Steel wire rope of 10 to 13 mm runs half round this pulley wheel, loading it with 39.2 kN at up to 5 m/min, outdoors and in mud. It turns between two flat side plates that stand 40 mm apart and reach 57 mm from its axis, with 0.5 to 1 mm of end play, and the rope must not get down between wheel and plate. A bushing 48.09 mm in outside diameter and 39.2 mm long is pressed into its centre. Plan for 4,000 a year and keep it light, since the block is lifted overhead by hand.

Rope support comes first. The groove's 7 mm radius cradles a 13 mm rope over 120°, then opens at 60° to a depth of 18 mm, so the rope lies wholly below the rim. The tread is 74 mm and the rim 110 mm, which keeps the rim 2 mm inside the plates' edge.

The rim is 38 mm wide, 1 mm from each plate when centred, too little for a 10 mm rope. The hub is 39.2 mm wide, so only the hub and its bushing rub and 0.8 mm of end play remains.

It is C45, forged and then turned. Bar of 110 mm would start at 2.9 kg and lose most of it as chips. The forging brings a recess in each face between hub and rim, 6 mm deep at the rim and 9 mm at the hub, with 7° of draft.

The bore is 48 mm, which gives 0.09 mm of interference, and a 0.5 mm chamfer leads the bushing in.

The model, in CadQuery:

```python
"""Sheave."""

from math import cos, radians, sin, tan
import cadquery as cq

DRAFT_IN = 7
SHEAVE_D, SHEAVE_W, RIM_R = 110, 38, 1.5
ROOT_D, ROOT_R, ROOT_ANGLE = 74, 7, 60  # cradles 13 mm wire rope over 120 degrees and opens at 60 (ISO 16625)
LIP_R = 2.5
HUB_D, HUB_W = 58, 39.2  # leaves 0.8 of end play
RECESS_D, RECESS_DEPTH, RECESS_R, RECESS_FALL = 92, 6, 3, 3  # its floor falls toward the hub
SHEAVE_BORE, BORE_CHAMFER = 48, 0.5


def slope(angle):
    return tan(radians(angle))


def sheave_recess():
    """The forged hollow in one face, between hub and rim."""
    floor, rise = SHEAVE_W / 2 - RECESS_DEPTH, SHEAVE_W / 2
    lean = rise * slope(DRAFT_IN)
    return (
        cq.Workplane("XZ")
        .polyline([
            (HUB_D / 2, floor - RECESS_FALL),
            (RECESS_D / 2, floor),
            (RECESS_D / 2 + lean, floor + rise),
            (HUB_D / 2 - lean, floor - RECESS_FALL + rise),
        ])
        .close()
        .revolve(360, (0, 0), (0, 1))
        .edges("%CIRCLE")
        .filter(lambda e: e.Center().z < SHEAVE_W / 2)
        .fillet(RECESS_R)
    )


def sheave_blank():
    """The grooved wheel, before the recesses."""
    step, bore = (HUB_D + RECESS_D) / 4, SHEAVE_BORE / 2
    root_x = ROOT_D / 2 + ROOT_R * (1 - cos(radians(ROOT_ANGLE)))
    root_z = ROOT_R * sin(radians(ROOT_ANGLE))
    lip_z = root_z + (SHEAVE_D / 2 - root_x) / slope(ROOT_ANGLE)
    upper = [
        (SHEAVE_D / 2, lip_z),
        (SHEAVE_D / 2, SHEAVE_W / 2),
        (step, SHEAVE_W / 2),
        (step, HUB_W / 2),
        (bore + BORE_CHAMFER, HUB_W / 2),
        (bore, HUB_W / 2 - BORE_CHAMFER),
    ]
    lower = [(r, -z) for r, z in reversed(upper)]
    outermost = cq.selectors.RadiusNthSelector(-1)
    return (
        cq.Workplane("XZ")
        .moveTo(root_x, -root_z)
        .threePointArc((ROOT_D / 2, 0), (root_x, root_z))
        .polyline(upper + lower, includeCurrent=True)
        .close()
        .revolve(360, (0, 0), (0, 1))
        .edges(outermost).edges(">Z or <Z").fillet(RIM_R)
        .edges(outermost).edges("not (>Z or <Z)").fillet(LIP_R)
    )


recess = sheave_recess()
result = sheave_blank().cut(recess).cut(recess.mirror("XY"))
```
